Where a sprung pusher is pressed back against a gripper, it needs a durable landing point round each of its three posts, which come to 1,800 a year. The aluminium cover there is 2 mm thick with a 7 mm hole; a 5.8 mm post slides through it, guided elsewhere and not to be touched, and from behind the post's 7.92 mm shoulder must stop on the cover itself. At rest the steel pusher stands 5 mm in front of the cover, and at least 4 mm of its travel has to remain, in coolant mist.

The piece protects soft aluminium from a steel pusher, so it is a flanged bush in phosphor bronze, turned from bar and nickel plated against coolant.

The flange is 8.6 mm across and only 0.5 mm thick, which leaves 5 − 0.5 = 4.5 mm of travel. The 6 mm bore is 0.1 mm clear of the post all round, so it does not fight the real guide.

Below the flange the bush is 1.8 mm long in a 2 mm plate. It ends 0.2 mm short, and the post's shoulder meets the cover and not the bush. Otherwise every return stroke would knock the bush outward.

The outside is 6.94 mm, leaving a thin gap for adhesive, and a tapered end helps it into the hole.

The part in FreeCAD (millimetres):

```python
"""Post bush."""

import math
import FreeCAD as App
import Part
from FreeCAD import Vector

LID_T = 2
FLANGE_D, FLANGE_T, FLANGE_EDGE = 8.6, 0.5, 0.2
BUSH_D, BUSH_PLAY, BUSH_BORE = 7, 0.06, 6  # lines the aluminium cover's hole, clear of the post; the pusher lands on its flange
BUSH_LEAD, BUSH_LEAD_ANGLE, BUSH_MOUTH = 0.4, 15, 0.15
BUSH_L = FLANGE_T + LID_T - 0.2  # ends short of the post's shoulder


def tan(angle):
    return math.tan(math.radians(angle))


r = (BUSH_D - BUSH_PLAY) / 2
points = [
    (BUSH_BORE / 2, 0), (FLANGE_D / 2 - FLANGE_EDGE, 0), (FLANGE_D / 2, FLANGE_EDGE), (FLANGE_D / 2, FLANGE_T), (r, FLANGE_T),
    (r, BUSH_L - BUSH_LEAD), (r - BUSH_LEAD * tan(BUSH_LEAD_ANGLE), BUSH_L),
    (BUSH_BORE / 2 + BUSH_MOUTH, BUSH_L), (BUSH_BORE / 2, BUSH_L - BUSH_MOUTH),
]
profile = Part.makePolygon([Vector(x, 0, z) for x, z in points + points[:1]])
bush = Part.Face(profile).revolve(Vector(0, 0, 0), Vector(0, 0, 1), 360)

result = bush
Part.show(result)
```
